Cover one 700 mm bay on one side of a robot track's bed, so that chips stay out and a 100 kg fitter can stand there. Across the bed, measured from its centre line, the cover lies between two raised seats whose sides are at 30 and 375 mm; it rests on flats that end at 51, run from 179.5 to 230.5, and begin again at 365. Cross members lie under both ends, with M6 threads at 97 and 285 mm, 18 mm inside each member's middle, where the next bay's cover begins. A turning drive part passes 8 mm above the supports, between 47 and 95 mm from the centre line. The year's need is 1,200.

Standing load sets the sheet. The widest free span is about 134 mm. A sole 100 mm across it and 250 along, with 1 kN, gives 500 × (67 − 25) = 21 N m. In 2 mm sheet 250 mm wide that is 126 MPa, just under the 140 at which soft DC01 may yield. A heel can still dent it.

The plate is laser-cut and gets two bends. Both long edges turn up at 45° by 10 mm. They stiffen the edges and keep chips from sliding into the gaps beside the seats, where about 1 mm is left on each side.

It is 699 mm long, which leaves 1 mm between neighbours. Four 6.6 mm holes take M6 button heads. Their tops are 5.3 mm above the supports and pass under the drive with 2.7 mm to spare; a 6 mm cap head would touch it.

CAD program (FreeCAD, mm):

```python
"""Deck plate."""

import math
import FreeCAD as App
import Part
from FreeCAD import Vector

BAY = 700
SHEET, SHEET_R = 2, 2
SEAM, SCREW_Y = 0.5, 18  # gap and screw distance, each side of a joint
DECK_IN, DECK_OUT, DECK_LIP, DECK_LIP_ANGLE, DECK_SCREW_X = 39, 366, 10, 45, (97, 285)
DECK_L = BAY - 2 * SEAM
LIP_X, LIP_Z = DECK_LIP * math.cos(math.radians(DECK_LIP_ANGLE)), DECK_LIP * math.sin(math.radians(DECK_LIP_ANGLE))
DECK_SECTION = [(DECK_IN - LIP_X, SHEET / 2 + LIP_Z), (DECK_IN, SHEET / 2), (DECK_OUT, SHEET / 2), (DECK_OUT + LIP_X, SHEET / 2 + LIP_Z)]
DECK_HOLES = [(x, s * (BAY / 2 - SCREW_Y)) for x in DECK_SCREW_X for s in (-1, 1)]
CLEAR = {3: 3.4, 5: 5.5, 6: 6.6, 8: 9, 10: 11, 12: 13.5, 16: 17.5, 20: 22}


def outline(corners):
    """A closed outline in the XZ plane through (x, z) or (x, z, radius)."""
    points = [Vector(c[0], 0, c[1]) for c in corners]
    bends = []
    for i, corner in enumerate(corners):
        point = points[i]
        if len(corner) == 2:
            bends.append([point])
            continue
        radius = corner[2]
        a = (points[i - 1] - point).normalize()
        b = (points[(i + 1) % len(points)] - point).normalize()
        half = a.getAngle(b) / 2
        start = point + a * (radius / math.tan(half))
        middle = point + (a + b).normalize() * (radius / math.sin(half) - radius)
        end = point + b * (radius / math.tan(half))
        bends.append([start, middle, end])
    edges = []
    for bend, following in zip(bends, bends[1:] + bends[:1]):
        if len(bend) == 3:
            edges.append(Part.Arc(*bend).toShape())
        edges.append(Part.makeLine(bend[-1], following[0]))
    return Part.Face(Part.Wire(edges))


def folded(line, t, r):
    """The section of sheet t thick, folded along this middle line with the inside radius r."""
    points = [Vector(x, 0, z) for x, z in line]
    ways = [(b - a).normalize() for a, b in zip(points, points[1:])]
    faces = []
    for side in (1, -1):
        face = []
        for point, a, b in zip(points, ways[:1] + ways, ways + ways[-1:]):
            mitre = Vector(-a.z - b.z, 0, a.x + b.x) * (1 / (1 + a.dot(b)))
            corner, turn = point + mitre * (side * t / 2), (a.x * b.z - a.z * b.x) * side
            face.append((corner.x, corner.z) if abs(turn) < 1e-9 else (corner.x, corner.z, r if turn > 0 else r + t))
        faces.append(face)
    return outline(faces[1] + faces[0][::-1])


section = folded(DECK_SECTION, SHEET, SHEET_R)
plate = section.translated(Vector(0, -DECK_L / 2, 0)).extrude(Vector(0, DECK_L, 0))
holes = [Part.makeCylinder(CLEAR[6] / 2, 3 * SHEET, Vector(x, y, -SHEET)) for x, y in DECK_HOLES]

result = plate.cut(holes)
Part.show(result)
```
